A robot hand needs the palm-side half of its skin, 500 a year, which passes the push of gripped objects on to an aluminium frame. With x = 0 lying 0.3 mm inside the wrist face and fingers toward −x, y toward the thumb and z up from the hand's back, it meets the other half on a plane at z = 19 + 0.055x, the frame's top is z = 31.5 with M2.5 threads at (−96, −18.2), (−99, 0.9) and (−98.3, 20.3), and a wrist rim of 36 mm bore about z = 20 closes over its end, with the rim's floor at x = −1.7 and a 33.6 mm wrist block filling the neck. Four 13 mm wide finger roots, each with a 6.8 mm wide link on top, leave in front, with their knuckles at x = −109.3, −113.5, −116.5 and −112, y = −28.8, −9.4, 10.6 and 30.5, and z = 20, fanned 4.5, 1.5, 0 and −3.5 degrees, the thumb swings out between x = −52 and −18 from y = 18, and a soft pad and a rubber boot hang on it by 2.4 mm barbed stems made for a 1.2 mm wall.

The shell needs a smooth double-curved skin, many openings and a firm seat on the frame. Moulded PC-ABS gives all three in one shot and stands knocks.

- **Wall:** 2 mm. Where pad and boot lie, the outside is sunk 0.8 mm, which leaves the 1.2 mm that the barbs need. Twenty holes of 2.4 mm take the stems.
- **Support:** seven ribs, 1 mm thick, stand on the frame at z = 31.5, so a push on the palm does not bend the skin. They meet the skin where it is only 1.2 mm thick, and their draft has brought them to about 1.1 mm there, so they leave sink marks; pad and boot hide these.
- **Screws:** three bosses, about 5.4 mm across, reach down to the frame under countersunk M2.5 heads.
- **Openings:** the finger gates are stepped, 13.6 mm wide for the root and 7.6 mm above it, which keeps more of the front wall. The thumb's notch has rounded corners.
- **Mould:** side walls and ribs have draft, and everything draws toward the palm, so the tool needs no slides.

The part in CadQuery (millimetres):

```python
"""Palm shell."""

import math
import cadquery as cq

CLEAR = {1.6: 1.8, 2: 2.2, 2.5: 2.7, 3: 3.2}  # ISO 273 fine, but medium for M1.6
SUNK_HEAD = {1.6: 3.0, 2: 3.8, 2.5: 4.7, 3: 5.5}  # ISO 7046
SUNK_RIM = 0.25
KNUCKLE_Z = 20
FINGERS = {"little": (-109.3, -28.8, 4.5), "ring": (-113.5, -9.4, 1.5), "middle": (-116.5, 10.6, 0), "index": (-112, 30.5, -3.5)}  # x, y, fan
HEAD_W = 6.8
FINGER_W = 13
FORK_TOP = 6.6
DECK_Z = 9
PALM_TOP, PALM_SLOPE, SEAM_BELOW = 40.5, 0.055, 21.5  # the palm's face and the seam fall toward the fingers
WALL, RECESS, SIDE_DRAFT = 2, 0.8, 0.3
PALM_PLAN = [((-104.8, 6), (-101.8, 6), (-88, 6)), ((-103.9, -8), (-100.9, -7.6), (-87.4, -6)), ((-101.5, -20), (-98.6, -19), (-86, -16)),
             ((-99, -29), (-96.3, -26), (-84.6, -22)), ((-97, -35), (-95, -29), (-83.4, -25.4)), ((-93.5, -38.2), (-92.5, -30.2), (-81, -27.4)),
             ((-86, -39), (-86, -30.5), (-76, -28.4)), ((-72, -39.9), (-72, -30.6), (-66, -29)), ((-54, -41), (-54, -30.6), (-52, -29.6)),
             ((-37, -41.8), (-37, -30.6), (-38, -29.8)), ((-23, -41.7), (-26, -30.2), (-27, -29.4)), ((-13, -38.8), (-19.5, -28.4), (-21, -27.4)),
             ((-7.6, -31.5), (-16.6, -24), (-18, -23)), ((-5.8, -19), (-15.8, -15), (-17, -14)), ((-5.4, 0), (-15.6, 0), (-16.8, 0)),
             ((-5.8, 19), (-15.8, 15), (-17, 14)), ((-7.4, 31.5), (-16.6, 24), (-18, 23)), ((-12.6, 38.6), (-19.5, 28.6), (-21, 27.4)),
             ((-23, 41), (-26, 30.6), (-27, 29.4)), ((-38, 41.2), (-38, 31.4), (-38, 29.8)), ((-56, 41.2), (-56, 32.2), (-53, 29.8)),
             ((-74, 41), (-74, 32.8), (-68, 29.6)), ((-88, 40.2), (-88, 32.6), (-78, 29)), ((-96, 39.2), (-95, 32.4), (-83, 28)),
             ((-100, 36), (-97.8, 31), (-85.4, 26)), ((-102, 29.5), (-99.4, 27), (-86.5, 22.5)), ((-104, 19), (-101, 18.4), (-87.5, 16))]
WRIST_Z = 20
NECK_FROM, NECK_R, NECK_BORE_R, SPIGOT_R = -16, 18.6, 16.9, 17.9
NECK_BLEND = [(-4.5, 18.8, 18.7), (-6.5, 19.7, 18.8), (-9, 21.6, 18.9), (-12, 23, 19.05), (NECK_FROM, 23.4, 19.2)]  # x, half width, half height
HEEL_FACET = [(45, 30), (26.5, 28.2), (15, 37)]  # y and z of the ledge under the sunk facet on each side of the neck
FLANGE_BACK = -2.7
FLANGE_RECESS = 1
PALM_SCREWS = [(-96, -18.2), (-99, 0.9), (-98.3, 20.3)]
PAD_SEAM, PAD_RIM = 0.5, 1  # the groove round the pad, and the rim between it and the heel's facets
PAD_FRONT_EDGE = [(-90.5, 46), (-90.6, 24), (-89.4, 1), (-87.2, -9.6), (-83, -15), (-76, -16.9), (-60, -18.7), (-47, -20.7), (-41, -23.6), (-37.4, -29.5), (-33.4, -38), (-30, -46)]
PAD_HEEL_EDGE = [(-13, -46), (-13.6, -36), (-14.6, -24), (-15.3, -8), (-15, 6), (-13.6, 17), (-11.5, 24), (-8.5, 29), (-5, 33), (-3, 46)]
PAD_TAIL_X, PAD_LOW = (-33, -13.2), 19.5
FOOT_EDGE = [(-71.5, 47), (-71, 30), (-67.5, 18.5), (-59, 12.4), (-42, 11.2), (-26, 10.8), (-18, 12), (-14.6, 19), (-12.4, 30), (-12, 47)]
FOOT_LOW = 11
ANCHOR_D = 2.4
PAD_ANCHORS = [(-84, 1), (-78, 19.5), (-87, 29), (-82, -13.2), (-69, 1.3), (-50, -12), (-50, 5), (-40, -18), (-40, 5), (-22.5, -24), (-22.5, -8), (-22.5, 5)]
BOOT_ANCHORS = [(-69.3, 32), (-68, 27.8), (-67.3, 22.8), (-61.8, 16.3), (-55, 15.5), (-44, 14.2), (-33, 14.2), (-21, 14.2)]
THUMB_NOTCH = (-52.6, -17.8, 17.9)  # from x, to x, from y; the shell roofs the index finger's gears
PALM_RIB_T = 1
PALM_RIBS = [(-74, -15, 29), (-64.5, -16, 6), (-64.5, 15, 29), (-46, -19, 12), (-35, -26, 12), (-19, -24, 12)]  # x, from y, to y: they stand on the frame
NOTCH_RIB = (-50, -19, 16.8)  # from x, to x, y
FRAME_TOP = 31.5
BLOCK_BACK = FLANGE_BACK + FLANGE_RECESS
PALM_FACE = cq.Plane((0, 0, PALM_TOP), (1, 0, PALM_SLOPE), (-PALM_SLOPE, 0, 1))
SEAM = cq.Plane((0, 0, PALM_TOP - SEAM_BELOW), (1, 0, PALM_SLOPE), (-PALM_SLOPE, 0, 1))


def outline(plane, *corners):
    """A closed outline on a workplane, from corners (x, y) or (x, y, radius); the first is sharp."""
    points = [cq.Vector(*c[:2]) for c in corners]
    path = plane.moveTo(*corners[0])
    for k, c in enumerate(corners[1:], 1):
        p = points[k]
        if len(c) == 2:
            path = path.lineTo(p.x, p.y)
            continue
        r = c[2]
        a, b = (points[k - 1] - p).normalized(), (points[(k + 1) % len(points)] - p).normalized()
        half = a.getAngle(b) / 2
        start, end = p + a * (r / math.tan(half)), p + b * (r / math.tan(half))
        middle = p + (a + b).normalized() * (r / math.sin(half) - r)
        path = path.lineTo(start.x, start.y).threePointArc((middle.x, middle.y), (end.x, end.y))
    return path.close()


def sunk_hole(size, depth, place):
    """The cutter of a countersunk clearance hole for an ISO 7046 screw, open above."""
    r, rim = CLEAR[size] / 2, SUNK_HEAD[size] / 2 + SUNK_RIM
    profile = [(0, -depth), (r, -depth), (r, r - rim), (rim, 0), (rim, depth), (0, depth)]
    return cq.Workplane("XZ", origin=place).polyline(profile).close().revolve(360, (0, 0, 0), (0, 1, 0))


def loop(points, parts=1):
    """A smooth closed wire through the points, in so many edges."""
    p = [cq.Vector(*point) for point in points]

    def tangent(k):
        return (p[(k + 1) % len(p)] - p[k - 1]) * (2 / 3) - (p[(k + 2) % len(p)] - p[k - 2]) * (1 / 12)

    step = len(p) // parts
    return cq.Wire.assembleEdges([
        cq.Edge.makeSpline((p + p)[k:k + step + 1], tangents=[tangent(k), tangent(k + step)], parameters=list(range(step + 1)), scale=False)
        for k in range(0, len(p), step)
    ])


def oval(fullness, count, first=0):
    """Points round a unit oval: fullness 2 is an ellipse, 4 nearly square."""
    turns = [(math.cos(math.tau * k / count), math.sin(math.tau * k / count)) for k in range(first, first + count)]
    return [(c / size, s / size) for c, s in turns for size in [(abs(c) ** fullness + abs(s) ** fullness) ** (1 / fullness)]]


def skinned(*bands):
    """A solid from lofted bands of wires; each band starts on the last wire of the one before."""
    faces = [cq.Face.makeFromWires(bands[0][0]), cq.Face.makeFromWires(bands[-1][-1])]
    for band in bands:
        faces += [face for face in cq.Solid.makeLoft(band).Faces() if face.geomType() != "PLANE"]  # without the flat ends
    return cq.Workplane(obj=cq.Solid.makeSolid(cq.Shell.makeShell(faces)).fix())


def seam_z(x):
    return PALM_TOP - SEAM_BELOW + PALM_SLOPE * x


def palm_body(inset=0, upper=False):
    """The palm's skin, drawn in by inset. upper: only what lies above the seam."""
    seam = [cq.Vector(*row[0]) for row in PALM_PLAN]
    inward = [cq.Vector(0, 0, 1).cross((seam[(k + 1) % len(seam)] - seam[k - 1]).normalized()) for k in range(len(seam))]
    rim = [p + n * inset for p, n in zip(seam, inward)]

    def shoulder(angle):
        points = []
        for p, start, n, row in zip(seam, rim, inward, PALM_PLAN):
            crown = cq.Vector(*row[1])
            q = crown + (start + n * SIDE_DRAFT - crown) * math.cos(angle)
            points.append((q.x, q.y, seam_z(q.x) + SEAM_BELOW - inset - ((p - crown).Length * 1.1 - inset) * (1 - math.sin(angle))))
        return loop(points, 9)

    def belly(angle):
        points = []
        for start, row in zip(rim, PALM_PLAN):
            keel = cq.Vector(*row[2])
            q = keel + (start - keel) * (math.cos(angle) * (1 - 0.04 * math.sin(angle)))
            points.append((q.x, q.y, inset + (seam_z(start.x) - inset) * (1 - math.sin(angle))))
        return loop(points, 9)

    quarter = [math.pi / 2 * k / 6 for k in range(7)]
    below, above = [belly(a) for a in quarter[::-1]], [shoulder(a) for a in quarter]
    bands = [below, [below[-1], above[0]], above]
    return skinned(*(bands[1:] if upper else bands))


def neck(x0, x1, radius):
    """A round body about the wrist's axis."""
    return cq.Workplane("YZ", origin=(x0, 0, WRIST_Z)).circle(radius).extrude(x1 - x0)


def foot_field():
    """Where the boot's foot lies on the shells."""
    return (
        cq.Workplane("XY", origin=(0, 0, FOOT_LOW))
        .moveTo(*FOOT_EDGE[0])
        .spline(FOOT_EDGE[1:], includeCurrent=True)
        .close()
        .extrude(40)
    )


def pad_field(more=0):
    """Where the palm pad lies, and more all round: the face of the palm, and a tail down the little finger's side."""
    front_edge, heel_edge = [(x - more, y - 0.8 * more) for x, y in PAD_FRONT_EDGE], [(x + more, y) for x, y in PAD_HEEL_EDGE]
    front, rear, low = PAD_TAIL_X[0] - more, PAD_TAIL_X[1] + more, PAD_LOW - more
    field = (
        cq.Workplane("XY", origin=(0, 0, low))
        .moveTo(*front_edge[0])
        .spline(front_edge[1:], includeCurrent=True)
        .lineTo(*heel_edge[0])
        .spline(heel_edge[1:], includeCurrent=True)
        .close()
        .extrude(30)
    )
    around_tail = outline(  # the tail's round end
        cq.Workplane("XZ", origin=(0, -30, 0)),
        (-50, 0), (0, 0), (0, 32), (rear + 1, 32), (rear - 0.8, low + 0.3, 4 + more), (front + 2.4, low + 0.3, 6 + more), (front - 0.8, 32), (-50, 32),
    ).extrude(20)
    return field.cut(around_tail)


def heel_field():
    """The sunk facets between the pad and the neck."""
    outer, knee, inner = HEEL_FACET
    facet = outline(cq.Workplane("YZ"), outer, (*knee, 4), inner, (inner[0] - 8, 45), (outer[0], 45)).extrude(NECK_FROM)
    return facet.mirror("XZ", union=True).cut(pad_field(PAD_SEAM + PAD_RIM))


def thumb_notch():
    x0, x1, y0 = THUMB_NOTCH
    length, width, draft = x1 - x0, 60 - y0, 35 * math.tan(math.radians(1))
    top = cq.Sketch().rect(length, width).vertices().fillet(2.5)
    bottom = cq.Sketch().rect(length - 2 * draft, width - 2 * draft).vertices().fillet(2.5 - draft)
    return (
        cq.Workplane("XY", origin=((x0 + x1) / 2, (y0 + 60) / 2, 10))
        .placeSketch(bottom, top.moved(cq.Location(cq.Vector(0, 0, 35))))
        .loft()
    )


def finger_gates():
    """Stepped gaps in the front wall, for each finger root and its link."""
    wide, narrow, step, top = FINGER_W / 2 + 0.3, HEAD_W / 2 + 0.4, FORK_TOP + 0.3, DECK_Z + 0.5
    gate = outline(
        cq.Workplane("YZ", origin=(5, 0, 0)),
        (-wide - 0.3, -10), (wide + 0.3, -10), (wide, step), (narrow + 0.1, step), (narrow, top, 1), (-narrow, top, 1), (-narrow - 0.1, step), (-wide, step),
    ).extrude(11.5).val()
    return [gate.moved(cq.Location(cq.Vector(x, y, KNUCKLE_Z), cq.Vector(0, 0, 1), fan)) for x, y, fan in FINGERS.values()]


def half_shell():
    """Skin and neck above the seam, hollowed, with the seats of pad and boot."""
    recessed = palm_body(RECESS)
    seats = foot_field().union(pad_field(PAD_SEAM)).cut(recessed)
    rings = [
        loop([(x, wide * s, WRIST_Z - high * c) for c, s in oval(2, 24)])
        for x, wide, high in ((FLANGE_BACK, NECK_R, NECK_R), *NECK_BLEND)
    ]
    collar = (
        cq.Workplane(obj=cq.Solid.makeLoft(rings))
        .union(neck(FLANGE_BACK - 1, BLOCK_BACK - 0.1, SPIGOT_R))
        .intersect(cq.Workplane(SEAM).rect(300, 300).extrude(100))
    )
    return (
        palm_body(0, upper=True)
        .cut(heel_field().cut(recessed))
        .union(collar)
        .cut(palm_body(WALL, upper=True))
        .cut(neck(NECK_FROM, 1, NECK_BORE_R))
        .cut(seats)
    )


def palm_screw_z(x):
    return PALM_TOP + PALM_SLOPE * x - 0.15


def rib(x0, x1, y0, y1):
    """A rib that widens upward from the frame into the shell's wall."""
    flare = 2 * 10 * math.tan(math.radians(0.6))
    return (
        cq.Workplane("XY", origin=((x0 + x1) / 2, (y0 + y1) / 2, FRAME_TOP))
        .rect(x1 - x0, y1 - y0)
        .workplane(offset=10)
        .rect(x1 - x0 + flare, y1 - y0 + flare)
        .loft(combine=True)
        .cut(cq.Workplane(PALM_FACE).workplane(offset=0.3 - WALL).rect(300, 300).extrude(50))
    )


shell = half_shell()
for x, y in PALM_SCREWS:
    shell = shell.union(cq.Workplane(obj=cq.Solid.makeCone(2.7, 2.8, palm_screw_z(x) - 1 - FRAME_TOP, cq.Vector(x, y, FRAME_TOP))))
    shell = shell.cut(sunk_hole(2.5, 5, (x, y, palm_screw_z(x))))

for x, y0, y1 in PALM_RIBS:
    shell = shell.union(rib(x - PALM_RIB_T / 2, x + PALM_RIB_T / 2, y0, y1))
x0, x1, y = NOTCH_RIB
shell = shell.union(rib(x0, x1, y - PALM_RIB_T / 2, y + PALM_RIB_T / 2))

# Through the floor of the recess, square to the palm's face
anchors = (
    cq.Workplane(PALM_FACE)
    .workplane(offset=-RECESS)
    .pushPoints(PAD_ANCHORS + BOOT_ANCHORS)
    .circle(ANCHOR_D / 2)
    .extrude(WALL, both=True)
)
shell = shell.cut(anchors).cut(thumb_notch())
for gate in finger_gates():
    shell = shell.cut(cq.Workplane(obj=gate))

result = shell
```
